The robot's throwing head has spinning wheels that are open at the top and front. In the middle of the head there is a gap of over 200 mm between the wheels, where the shafts and the roof over the rings' path cross. Put a guard there that a hanging chain or a stray 235 g ring meets before it meets a wheel.

Three M5 studs cross the middle plane, clamped between posts from both sides. Take the lowest as datum, x forward and z up, in mm; the others are at (0, 128) and (-41, 183).

The wheels are 101.6 across, on shafts at (-102.7, 205.2) and (4, 60.6). In the gap the shafts carry 19 mm tubes. The roof hangs on two 12.7 mm square bars at (-47.8, 93.3) and (-87.2, 143.7). The rings are 51 mm thick and run up and back below it; from the lower bar on, their upper face lies 19 mm under the line through both bars. Keep clear of them. Stay below z = 310, because the robot drives under the chain. The crew wants to see the rings inside. We build one head a year.

A fin in the middle plane meets a chain that hangs across the head, and a ring that lands flat. Alone it would not stop a ring that drops in on edge: the ring is 51 mm thick, and 179 mm lie open between the fin and each side plate of the head, with the wheels in them. So a 3 mm polycarbonate sheet 187 mm wide closes each side, bent hot over the top of the upper wheel and down the front of the lower one, 10 mm outside their rims. Between the wheels it runs straight, outside the fin's posts. Its top is at z = 269. The side plate's edge ends 14 mm short of the sheet, and no ring fits through that slot. The two sheets add 0.6 kg to the head.

Held only between the wheels, a sheet's ends would hang free, and a ring could press them onto the rims. So it has tabs beside each wheel, on both edges. The side plate's rim is only 7 mm wide there, too narrow for new holes. Four tabs therefore fold down over the plate's outer face, under screws that it has already: those of the three posts, and the bolt behind the upper wheel, at (-126.1, 621.8) in the program. The posts' M5x16 screws still reach 8 mm into their threads. The bolt must grow from M5x12 to M5x16, which is asked of the side plate's designer. Four more tabs fold up against the fin and end inside its edge, where the chain can't catch on them; at each, one M5x16 bolt with a lock nut holds both sheets. The screws in the posts have a nylon patch, because liquid thread lock can crack polycarbonate.

All three pieces are 3 mm polycarbonate, routed from sheet. The crew can see through it, and it bends under a blow where acrylic would crack.

The fin's outer edge is one long curve that stands at least 27 mm beyond the wheel rims at the top and front. It has no corner there for the chain to catch on. Its highest point is at about z = 295, 15 mm under the limit.

The inner edge steps round the two shafts and keeps about 16 mm from their tubes, so the fin can flex without touching anything that turns. It passes 41 mm from the roof's bars, and its back end stays 10 mm above the rings.

The three studs pass through 5.5 mm holes, and the posts clamp the fin from both sides. Being spread over 183 mm of height, they hold the fin upright without ribs. There are five more 5.5 mm holes: four take the side sheets' tabs, and the one at (19, 595) stays empty, because the side sheets' edges overlap it.

The part in FreeCAD (millimetres):

```python
"""Shield, its fin drawn flat with a bent side sheet on each face: x is forward and y is the brief's z. The lowest stud is at (28, 406), the middle plane at z = 1.5."""

import math
import FreeCAD as App
import Part
from FreeCAD import Vector

CLEAR5 = 5.5
GUSSET = 3
SHIELD_POSTS = [(-13, 589), (28, 534), (28, 406)]
SHIELD_HOLES = [(19, 595), (39, 589), (62, 558), (-102, 688), (107, 432)]
SHIELD_OUTLINE = [(-172, 680, 4), (-152, 658, 10), (-65, 642, 30), (-24, 588, 8), (18, 528, 10), (58, 490, 20), (58, 445, 20), (20, 414, 6), (22, 398, 6), (118, 398, 24), (118, 450, 60), (80, 590, 150),
                  (40, 662, 100), (-40, 700, 130), (-115, 702, 130)]
# the side sheets: their section, 10 outside the wheels' rims, and each tab's hole and its foot on the sheet
SIDE_SHEET = [(-135, 672), (-44, 672, 60.8), (92.8, 486.6, 60.8), (92.8, 398), (95.8, 398), (95.8, 487.6, 63.8), (-42.5, 675, 63.8), (-135, 675)]
FIN_TABS = list(zip(SHIELD_HOLES[1:], [(26.1, 579.5), (49.1, 548.5), (-102, 673.5), (94.3, 432)]))
PLATE_TABS = list(zip(SHIELD_POSTS + [(-126.1, 621.8)], [(7.8, 604.3), (48.5, 549.1), (94.3, 406), (-126.1, 673.5)]))
TAB_W = 15
FIN_FACE, PLATE_FACE = GUSSET / 2, 186  # where the tabs lie, from the middle plane: on the fin, and on the side plate's outer face
EDGE_GAP = 0.2  # between the fin and the side sheets' edges


def rounded(corners):
    """A polygon of (x, y, corner radius)."""
    points, edges, ends = [Vector(c[0], c[1], 0) for c in corners], [], []
    for k, corner in enumerate(corners):
        p, r = points[k], corner[2] if len(corner) > 2 else 0
        a, b = (points[k - 1] - p).normalize(), (points[(k + 1) % len(points)] - p).normalize()
        half = a.getAngle(b) / 2
        ends.append((p + a * (r / math.tan(half)), p + (a + b).normalize() * (r / math.sin(half) - r), p + b * (r / math.tan(half))) if r else (p, p, p))
    for (start, middle, end), following in zip(ends, ends[1:] + ends[:1]):
        if (start - end).Length > 1e-6:
            edges.append(Part.Arc(start, middle, end).toShape())
        if (end - following[0]).Length > 1e-6:
            edges.append(Part.LineSegment(end, following[0]).toShape())
    return Part.Face(Part.Wire(edges))


def slab(face, z0, z1):
    """Extrudes a face from z0 to z1."""
    return face.translated(Vector(0, 0, z0)).extrude(Vector(0, 0, z1 - z0))


def holes(points, d, z0, z1):
    return [Part.makeCylinder(d / 2, z1 - z0, Vector(x, y, z0)) for x, y in points]


def tab(hole, foot):
    """A tab's outline, from its foot on the side sheet to round its hole."""
    x, y = [(h - f) * TAB_W / 2 / math.dist(hole, foot) for h, f in zip(hole, foot)]
    return rounded([(foot[0] + y, foot[1] - x), (hole[0] + x + y, hole[1] + y - x, 7), (hole[0] + x - y, hole[1] + y + x, 7), (foot[0] - y, foot[1] + x)])


def layer(s, start, end):
    """From start to end, counted from the middle plane toward side s."""
    return sorted((GUSSET / 2 + s * start, GUSSET / 2 + s * end))


fin = slab(rounded(SHIELD_OUTLINE), 0, GUSSET)
sheets = []
drills = holes(SHIELD_POSTS + SHIELD_HOLES[:1], CLEAR5, 0, GUSSET)
drills += holes(SHIELD_HOLES[1:], CLEAR5, -GUSSET, 2 * GUSSET)  # through the fin and the tabs on both its faces
for s in (-1, 1):  # the side sheets, drawn as one solid with the fin that they are bolted to; the folds of their tabs are drawn sharp
    sheets.append(slab(rounded(SIDE_SHEET), *layer(s, FIN_FACE + EDGE_GAP, PLATE_FACE + GUSSET)))
    for tabs, face in ((FIN_TABS, FIN_FACE), (PLATE_TABS, PLATE_FACE)):
        sheets += [slab(tab(hole, foot), *layer(s, face, face + GUSSET)) for hole, foot in tabs]
    drills += holes([hole for hole, foot in PLATE_TABS], CLEAR5, *layer(s, PLATE_FACE, PLATE_FACE + GUSSET))

shield = fin.multiFuse(sheets).removeSplitter()
result = shield.cut(drills)
Part.show(result)
```
